Holder for a small laser module on an optical bench; each light has two.
- The module is a brass cylinder, 11.95 mm across and 30 long, 16 g. Its beam leaves along its axis.
- The beam must run 21 mm above the bench, parallel to it.
- The bench is a 4 mm aluminium plate that can be drilled and tapped where needed.
- The module is slid and turned during alignment, then locked. It must be exchangeable.
- A side wall stands 19 mm from the beam's axis, and a lid 46 mm above the bench. All work is done from above.
- That wall runs along one module. The other module points across the bench, with a side wall 4 mm behind it and a mirror 2 mm ahead. Beside it a gearmotor hangs 15 mm above the bench, 11 mm from the beam's axis.
- The module's heat should get away into the bench.
- The bench tilts and pans with a moving head, and takes its knocks.
- 6,000 a year.

The shape is the same all along the beam, so the clamp is a 20 mm slice of aluminium 6063 extrusion. Only the bore and the screw holes are machined, and the metal carries the module's heat down to the bench.

The bore is reamed to 12, 21 above the foot. That leaves 0.05 of play, so the module slides and turns but hardly tips over 20 mm. An M3 set screw from the top locks it and lets it go again. The ring's 4 mm wall gives that thread its length.

A 6 mm web joins the ring to a foot 34 wide and 2.5 thick, 2 mm clear of the side wall. The foot's two M3 holes are 26 apart. There the screw heads lie just outside the 20 mm ring, and a driver reaches them straight from above. The module that points across the bench needs this when it is exchanged: it would have to slide 25 mm to leave its ring, and has only 4. So both foot screws are undone, and the clamp is slid 7 mm away from the gearmotor and lifted out with the module in it.

The part in FreeCAD (millimetres):

```python
"""Laser clamp."""

import FreeCAD as App
import Part
from FreeCAD import Vector

M3 = 3
M3_CLEAR = 3.4
RAY_H = 21
LASER_D, CLAMP_L, CLAMP_FOOT, CLAMP_SCREWS = 12, 20, 2.5, [(0, -13), (0, 13)]

foot = Part.makeBox(CLAMP_L, 34, CLAMP_FOOT, Vector(-CLAMP_L / 2, -17, 0))
web = Part.makeBox(CLAMP_L, 6, RAY_H, Vector(-CLAMP_L / 2, -3, 0))
barrel = Part.makeCylinder(
    LASER_D / 2 + 4, CLAMP_L, Vector(CLAMP_L / 2, 0, RAY_H), Vector(-1, 0, 0)
)
clamp = foot.multiFuse([web, barrel]).removeSplitter()

edges = [
    e
    for e in clamp.Edges
    if isinstance(e.Curve, Part.Line)
    and abs(e.Curve.Direction.x) > 0.999
    and e.CenterOfMass.z < RAY_H - 1
]
clamp = clamp.makeFillet(1, edges)

laser_hole = Part.makeCylinder(
    LASER_D / 2, 2 * CLAMP_L, Vector(CLAMP_L, 0, RAY_H), Vector(-1, 0, 0)
)
foot_holes = [
    Part.makeCylinder(M3_CLEAR / 2, 2 * CLAMP_FOOT, Vector(x, y, -CLAMP_FOOT))
    for x, y in CLAMP_SCREWS
]
top_hole = Part.makeCylinder(M3 / 2, RAY_H, Vector(0, 0, RAY_H))

result = clamp.cut(laser_hole).cut(foot_holes).cut(top_hole)
Part.show(result)
```
